Between a robot arm's upper roll joint and its elbow sits this link, turned by both. From the point where the two axes cross, the roll joint's seam lies 192 mm along the roll axis, and the elbow's seam 9 mm to one side along the elbow axis. Each joint enters with a 76 mm ring, 8 mm wide, that has eight radial M3 threads 5.2 mm from the seam, at 36° steps from a 3 mm clocking pin but none opposite it. An 86 by 17 mm rubber band covers each seam. Behind each ring a drum and a cable socket reach 40 mm into the link, and a lead with slack joins the two sockets. The forearm, also 86 mm across at the elbow, must fold 145° either way past this link. Bending reaches 70 N m. Make 200 a year for dry rooms.

The forearm folds past, so the link keeps to its own side of the elbow. The barrel starts 9 mm off the middle plane, and the neck returns to the roll axis only near its far end. In between it is waisted to about 67 by 42 mm.

That shape is hollow and curved, with both mouths smaller than the room behind parts of them, so it is sand cast in A356 round a core. The wall is 4 mm. At the waist the section modulus is about 6,200 mm³, and 70 N m gives 11 MPa.

The far side of the barrel is closed and domed, because only a drum and its cables lie there and nothing needs reaching once the lead is plugged in. Each mouth is machined to a 76 mm bore with a 1 mm shoulder, eight countersunk holes and a slot for the pin. Its outside is 83.4 mm across, as a seat for the band.

CAD program (CadQuery, mm):

```python
"""Upper arm."""

import math
import cadquery as cq

UPPER_ARM = 390
J3_FROM_SHOULDER = 198
J4_ASIDE = 9
SEAM_GAP = 0.6
BAND_PLAY = 0.2
BAND_DEPTH = 1.3
RING_WIDTH, LEDGE_WIDTH, LEDGE_DEPTH, LEDGE_RUN_OUT, LEAD_IN = 8, 1, 3, 2.4, 0.4
RADIAL_SCREW_MARGIN = 2.2
HEAD_SUNK = 0.1
PIN_SLOT_WIDTH = 3.1
PIN_SLOT_DEPTH = 5.2
CLEARANCE = {2.5: 2.9, 3: 3.4, 4: 4.5, 5: 5.5, 6: 6.6}
CONE_HEAD = 2.24  # ISO 10642: head diameter over thread diameter

# The joint module at both ends of the link
SKIN_R = 43  # the links at this joint
BAND_WIDTH = 17
FIT_R = 38  # pilot rings of housing and drum
RIM_ANGLES = (36, 72, 108, 144, 216, 252, 288, 324)  # screws round each pilot ring, in degrees from the clocking pin
SCREW = 3
COLLAR_R = SKIN_R - BAND_DEPTH
GROOVE = BAND_WIDTH / 2 + BAND_PLAY
SCREW_AT = SCREW + RADIAL_SCREW_MARGIN
AIR = 0.5  # between neighbours that must not touch

# A hollow elbow. Its barrel lies on the Y axis and opens toward +Y; its neck ends on the Z axis.
# ROWS steer the skin as the control polygon of a spline, from the barrel to the neck:
# y, z on the inside of the bend; y, z on its outside; half width; fullness and egg shape in per cent.
LINK_WALL = 4
SKIN_SECTIONS, SKIN_POINTS = 54, 24
ASIDE = -J4_ASIDE
LENGTH = UPPER_ARM - J3_FROM_SHOULDER
ROWS = (
    (-19, 43, -26, -43, 43, 0, 0), (-21, 43, -46, -40, 43, 8, -1), (-23, 44, -62, -16, 42, 11, -2), (-24, 48, -64, 24, 38, 10, -2),
    (-19, 65, -60, 62, 33, 6, -1), (-11, 93, -56, 93, 31, 4, -1), (12, 116, -52, 116, 34, 2, -1), (33, 137, -47, 137, 41, 0, -1),
    (45, 159, -43, 159, 43, 0, 0), (45, 174, -43, 174, 43, 0, 0))


def revolved(corners):
    """A solid turned about Z from its half section, whose corners are (r, z)."""
    return cq.Workplane("XZ").polyline(corners).close().revolve(360, (0, 0, 0), (0, 1, 0)).val()


def on_rim(r, angles, z):
    """Places round a cylinder, their Z axes pointing outward."""
    return [cq.Location((0, 0, 0), (0, 0, 1), a) * cq.Location((r, 0, z), (0, 1, 0), 90) for a in angles]


def countersunk(size, depth, sunk=0):
    """The room of a clearance hole whose countersink takes the head so far under the origin."""
    head, hole = CONE_HEAD * size / 2 + sunk, CLEARANCE[size] / 2
    return revolved([(0, 0.1), (head + 0.1, 0.1), (hole, hole - head), (hole, -depth), (0, -depth)])


def inward(before, at, after, depth):
    """A corner of a polygon, moved so far to the left of its two sides."""
    before, at, after = cq.Vector(before), cq.Vector(at), cq.Vector(after)
    one, two = (at - before).normalized(), (after - at).normalized()
    way = (one + two).normalized()
    return (at + cq.Vector(-way.y, way.x, 0) * (depth / way.dot(one) ** 0.5)).toTuple()[:2]


def skin_rows(depth):
    """All rows of the skin, or of the room so deep under it; a room runs a little past both ends."""
    y, r = ASIDE - GROOVE, SKIN_R
    z, s = LENGTH - GROOVE, SKIN_R
    rows = [(y, r, y, -r, r, 0, 0), *ROWS, (s, z, -s, z, s, 0, 0)]
    if not depth:
        return rows
    y, r, z, s = y + AIR, r - depth, z + AIR, s - depth
    middle = lambda row: ((row[0] + row[2]) / 2, (row[1] + row[3]) / 2)
    inner = [(*inward(a[:2], b[:2], c[:2], depth), *inward(a[2:4], b[2:4], c[2:4], -depth),
              b[4] - depth * math.hypot(1, (c[4] - a[4]) / math.dist(middle(a), middle(c))), *b[5:]) for a, b, c in zip(rows, rows[1:], rows[2:])]
    return [(y, r, y, -r, r, 0, 0), *inner, (s, z, -s, z, s, 0, 0)]


def skin_section(rows, u):
    """Half the section at u, from 0 at the barrel's band to 1 at the neck's, on the cubic B-spline of the rows."""
    spans = len(rows) - 3
    knots = [0, 0, 0, *range(spans + 1), spans, spans, spans]
    k = min(int(u * spans), spans - 1)
    near = rows[k:k + 4]
    for level in (1, 2, 3):
        shares = [(u * spans - knots[k + j]) / (knots[k + j + 4 - level] - knots[k + j]) for j in range(level, 4)]
        near = [[a + (b - a) * t for a, b in zip(p, q)] for p, q, t in zip(near, near[1:], shares)]
    y0, z0, y1, z1, half, full, egg = near[0]
    points = []
    for j in range(SKIN_POINTS + 1):
        c, s = math.cos(math.pi * j / SKIN_POINTS), math.sin(math.pi * j / SKIN_POINTS)
        across = (1 - c * (1 + full / 100 * s * s)) / 2
        points.append(cq.Vector(half * s * (1 + full / 100 * c * c + egg / 100 * c), y0 + (y1 - y0) * across, z0 + (z1 - z0) * across))
    return points


def skin(depth=0):
    """The link's outer body, or the room that lies so deep inside it: one half lofted through its sections, and mirrored at the parting."""
    rows = skin_rows(depth)
    sections = [skin_section(rows, k / SKIN_SECTIONS) for k in range(SKIN_SECTIONS + 1)]
    half = cq.Face.makeSplineApprox(sections, tol=0.03, minDeg=3, maxDeg=5)
    sides = cq.Shell.makeShell([half, half.mirror("YZ")])
    mouths = cq.Wire.combine([edge for edge in sides.Edges() if abs(edge.Center().x) > 1])
    return cq.Solid.makeSolid(cq.Shell.makeShell([*sides.Faces(), *(cq.Face.makeFromWires(mouth) for mouth in mouths)]))


def collar_bore():
    """A link's bore from its mouth inward: the pilot, the shoulder that the module stops on, and the way past it."""
    stop = SEAM_GAP / 2 + RING_WIDTH
    return [(FIT_R + LEAD_IN, SEAM_GAP / 2), (FIT_R, SEAM_GAP / 2 + LEAD_IN), (FIT_R, stop), (FIT_R - LEDGE_WIDTH, stop)]


def collar_holes(body, port):
    """Cuts the countersunk holes under the band, and the slot for the clocking pin."""
    hole = countersunk(SCREW, COLLAR_R - FIT_R + 0.5, HEAD_SUNK)
    for spot in on_rim(COLLAR_R, RIM_ANGLES, SCREW_AT):
        body = body.cut(hole.moved(port * spot))
    slot = cq.Workplane("XY", origin=(FIT_R + 1, 0, 0)).box(8, PIN_SLOT_WIDTH, 2 * PIN_SLOT_DEPTH)
    return body.cut(slot.val().moved(port))


def ledge_back(bore):
    """Behind its shoulder a collar runs out into the wall at 45 degrees."""
    end, inner = GROOVE + LEDGE_DEPTH, FIT_R - LEDGE_WIDTH
    return [(0, end + bore - inner), (bore, end + bore - inner), (inner + LEDGE_RUN_OUT, end + LEDGE_RUN_OUT), (COLLAR_R, GROOVE + 1)]


def collar(body, port):
    """Adds the machined end of a link, with the band's seat outside and the module's pilot inside."""
    end = GROOVE + LEDGE_DEPTH
    ring = revolved([(0, SEAM_GAP / 2), *ledge_back(FIT_R - LEDGE_WIDTH - AIR), (COLLAR_R, SEAM_GAP / 2)])
    bore = revolved([(0, SEAM_GAP / 2), *collar_bore(), (FIT_R - LEDGE_WIDTH, end + AIR), (0, end + AIR)])
    body = body.union(ring.moved(port)).cut(bore.moved(port))
    return collar_holes(body, port)


# The middle of the band on the barrel; Z points into the link, X toward the neck.
pitch_port = cq.Location(cq.Plane(origin=(0, ASIDE, 0), xDir=(0, 0, 1), normal=(0, -1, 0)))
roll_port = cq.Location(cq.Plane(origin=(0, 0, LENGTH), xDir=(0, -1, 0), normal=(0, 0, -1)))

part = cq.Workplane(obj=skin()).cut(skin(LINK_WALL))
part = collar(part, pitch_port)
part = collar(part, roll_port)

result = part
```
